- Side of a boat's paddle wheel. Each wheel has two, with ten blades between them; 160 a year.
- Blades: 6 mm HDPE, radial, from 115 to 259 mm radius. Each has two tabs, 30 mm wide, centred at radii of 150 and 220 mm, to be plastic-welded.
- Hub: a 27.9 mm spigot, 5 mm long, and four M6 screws at 32 mm radius in steel sleeves of 10 mm outside diameter.
- The outer side also takes a round cover on four M6 screws at 54 mm radius, midway in angle between the hub's.
- The axis is 290 mm above the ground when the boat stands on land.
- Peak torque is 15 N m; assume one side takes it all. Weed, stones, sun.

To weld to HDPE blades, the disc has to be HDPE too. I rout it from 6 mm sheet. At 160 a year a mould isn't worth its cost, and a router cuts every opening in one setting.

The diameter is 520 mm, just beyond the blades' tips and still 30 mm off the ground. Twenty slots, 6.4 mm wide, take the tabs with 0.4 mm of play. They run 30 mm straight before their round ends begin, so the tabs' square corners fit without hand work.

The 28 mm bore centres on the hub's spigot. Torque comes in through the sleeves, in four 10 mm holes: 15 / (4 × 0.032) = 117 N each, or 2 MPa on 10 × 6 mm of plastic. The screws can clamp the steel hard without crushing the HDPE. Four 6.6 mm holes take the cover; all discs have them, so there is only one kind.

The model, in build123d:

```python
"""Wheel disc."""

from build123d import *

M6_CLEAR = 6.6
WHEEL_D = 520
WHEEL_SHEET = 6
BLADES = 10
TAB_W = 30
TAB_RS = (150, 220)
TAB_PLAY = 0.4
DISC_BORE = 28
HUB_SCREWS, HUB_SCREW_R = 4, 32
HUB_SLEEVE_D = 10
COVER_SCREW_R = 54
HUB_HOLES, COVER_HOLES = [PolarLocations(radius, HUB_SCREWS, turn).local_locations for radius, turn in ((HUB_SCREW_R, 45), (COVER_SCREW_R, 0))]
WHEEL_HOLES = [(*tuple(place.position)[:2], d) for places, d in ((HUB_HOLES, HUB_SLEEVE_D), (COVER_HOLES, M6_CLEAR)) for place in places]

with BuildPart() as piece:
    with BuildSketch():
        Circle(WHEEL_D / 2)
        Circle(DISC_BORE / 2, mode=Mode.SUBTRACT)
        for x, y, d in WHEEL_HOLES:
            with Locations((x, y)):
                Circle(d / 2, mode=Mode.SUBTRACT)
        for radius in TAB_RS:
            with PolarLocations(radius, BLADES, start_angle=90):
                SlotCenterToCenter(TAB_W, WHEEL_SHEET + TAB_PLAY, mode=Mode.SUBTRACT)
    extrude(amount=WHEEL_SHEET)

result = piece.part
```
